- Keeps two stacked circuit boards apart in a robot joint, at each of their four screws.
- Gap between the boards: 1.5 mm, set by a plug connector that must be fully home.
- One M1.4 screw passes through both boards and the spacer and clamps them to the plate below. The boards' holes are 1.6 mm.
- The boards' edge is 2.2 mm from the hole's centre, and the spacer must not stick out past it.
- Load: the screw's clamping force, lasting for years, in a warm housing.
- Four in each joint, so 6,000 a year.

The clamping force has to last, which rules out a plastic that creeps when warm. Brass C360 holds its length and cuts cleanly.

The spacer is a plain tube, 1.5 mm long to match the connector, with a 1.6 mm bore like the boards' holes. The outside is 3.2 mm. That gives a 0.8 mm wall and 6 mm² of bearing area on each board, and stays 0.6 mm inside the boards' edge. Rod is bought at that diameter, so each piece is only drilled and parted off, which suits 6,000 a year.

The model, in OpenSCAD:

```openscad
// Board spacer.

$fn = 96;

M1_4_CLEAR = 1.6;
SPACER_D = 3.2;
SPACER_L = 1.5;
eps = 0.01;

difference() {
    cylinder(d = SPACER_D, h = SPACER_L);
    translate([0, 0, -eps])
        cylinder(d = M1_4_CLEAR, h = SPACER_L + 2 * eps);
}
```
